- Cross member of a welded cart frame, under the trolley coupling; 300 a year.
- Datum: the member's own middle; x across the cart, z up.
- Its ends meet two 30 mm square steel tubes, with 2 mm walls and inner faces at x ±220. Tops and undersides must be flush.
- A third 30 mm tube butts against the middle of its rear face.
- The coupling's steel pad is welded on top at x 0. The trolley snatches rearward with 400 N, 60 mm above the member's centre line.
- Two boxes are bolted down from above with M6 at x ±100.
- A 3 mm deck plate lies on top and is held at x ±170.
- Painted with the frame, indoors.

Flush faces and welded ends call for the same tube as its neighbours: S235, 30 x 30 x 2 mm, sawn square to 440 mm.

If this member took the whole snatch alone, it would bend by 400 × 440 / 4 = 44 N m. That is about 24 N/mm² in a section of 1,800 mm³. The twist of 400 × 60 = 24 N m adds only a few N/mm² of shear, because the section is closed.

A 2 mm wall is too thin for M6 threads. The top wall is therefore drilled 9 mm at x ±100 for rivet nuts, and 4.1 mm at x ±170 for the deck's blind rivets. The lower wall stays whole, and so does the middle, where the bending is greatest.

The part in CadQuery (millimetres):

```python
"""Module member."""

import cadquery as cq

SIDES = (-1, 1)  # left, right; the cart drives toward +y
RIVET_NUT = {5: (7, 10, 1, 12, 5.5), 6: (9, 13, 1.5, 14, 6.5)}  # hole, head, head height, length, thread length
RIVET_HOLE = 4.1
TUBE, TUBE_WALL, TUBE_R = 30, 2, 4
RAIL_X = 235
MEMBER_L = 2 * RAIL_X - TUBE
RIVET_X = 170
MODULE_BOLT_X = 100

MEMBER_RIVETS = [(s * RIVET_X, 0) for s in SIDES]
MEMBER_BOLTS = [(s * MODULE_BOLT_X, 0) for s in SIDES]

bore = (
    cq.Workplane("XY")
    .box(MEMBER_L, TUBE - 2 * TUBE_WALL, TUBE - 2 * TUBE_WALL)
    .edges("|X")
    .fillet(TUBE_R - TUBE_WALL)
)
tube = cq.Workplane("XY").box(MEMBER_L, TUBE, TUBE).edges("|X").fillet(TUBE_R).cut(bore)

# M6 rivet nuts and rivets in the top wall
result = (
    tube.faces(">Z")
    .workplane(origin=(0, 0, TUBE / 2))
    .pushPoints(MEMBER_BOLTS)
    .hole(RIVET_NUT[6][0], TUBE_WALL)
    .pushPoints(MEMBER_RIVETS)
    .hole(RIVET_HOLE, TUBE_WALL)
)
```
